- A latch key turns through the face panel of a clean door. This part narrows the gap round the key, so that wear dust from the drive behind stays out of the clean side.
- Depths run from the panel's front face.
- Panel: hole 10.5 down to 4, then 15 wide from 4 to 5.8. It is open from behind.
- Key: a round shoulder 8.0 across, from 0.3 to 6. It makes a quarter turn each way per pod and must run free.
- A ball bearing's face stands at 6 and must not be touched.
- The part may not stand out of the front face, nor work loose forward.
- No lubricant. Two per door, 800 a year.

The bore is 8.4, so 0.2 mm is left round the key's shoulder: a narrow path for dust, but no rubbing. Should the key ever touch, acetal runs dry against steel without shedding metal.

The collar goes in from behind. Its nose is 10.54 across, a light press in the 10.5 hole, with a 0.2 chamfer to start it, and ends flush with the front face. A flange 14.5 across and 1.6 thick lands on the step at 4, so the collar cannot creep forward. Its back ends at 5.6, which leaves 0.4 to the bearing. A 0.5 chamfer opens the bore at that end.

All of it is round and small, so it is turned and drilled from rod. At 800 a year a mould would not pay.

CAD program (build123d, mm):

```python
"""Dust collar."""

from build123d import *

FACE_T = 8
COLLAR_BORE = 8.4
COLLAR_HOLE = 10.5
COLLAR_SEAT = (15, 4)
COLLAR_L = 5.6
PRESS = 0.02
LEAD_IN = 0.5
CUT = Mode.SUBTRACT
STANDING, HANGING = (Align.CENTER, Align.CENTER, Align.MIN), (Align.CENTER, Align.CENTER, Align.MAX)


def span(size):
    """From and to: a single size lies about zero."""
    return sorted(size) if isinstance(size, tuple) else (-size / 2, size / 2)


def turned(*profile):
    """Revolves corners (radius, z) about z."""
    with BuildSketch(Plane.XZ) as section:
        Polygon(*profile, align=None)
    revolve(section.sketch, Axis.Z)


def disc(d, z, mode=Mode.ADD, at=(Pos(),)):
    """A cylinder along the z of each place."""
    start, end = span(z)
    with Locations(*[place * Pos(0, 0, start) for place in at]):
        Cylinder(d / 2, end - start, align=STANDING, mode=mode)


def drill(d, depth, places):
    disc(d, (-depth, 0), CUT, places)


def lead_in(d, places, size=LEAD_IN):
    """Chamfers the mouths of bores."""
    with Locations(*places):
        Cone(d / 2, d / 2 + size, size, align=HANGING, mode=CUT)


def seat(d, depth, places):
    """A bore with a lead-in."""
    drill(d, depth, places)
    lead_in(d, places)


def spigot(d, z, lead=LEAD_IN):
    """A cylinder from z[0] to z[1], where it has a lead-in."""
    root, end = z
    turned((0, root), (d / 2, root), (d / 2, end + (lead if end < root else -lead)), (d / 2 - lead, end), (0, end))


with BuildPart() as collar:
    spigot(COLLAR_HOLE + 2 * PRESS, (COLLAR_L, 0), 0.2)
    disc(COLLAR_SEAT[0] - 0.5, (FACE_T - COLLAR_SEAT[1], COLLAR_L))
    seat(COLLAR_BORE, COLLAR_L, [Pos(0, 0, COLLAR_L)])

result = collar.part
```
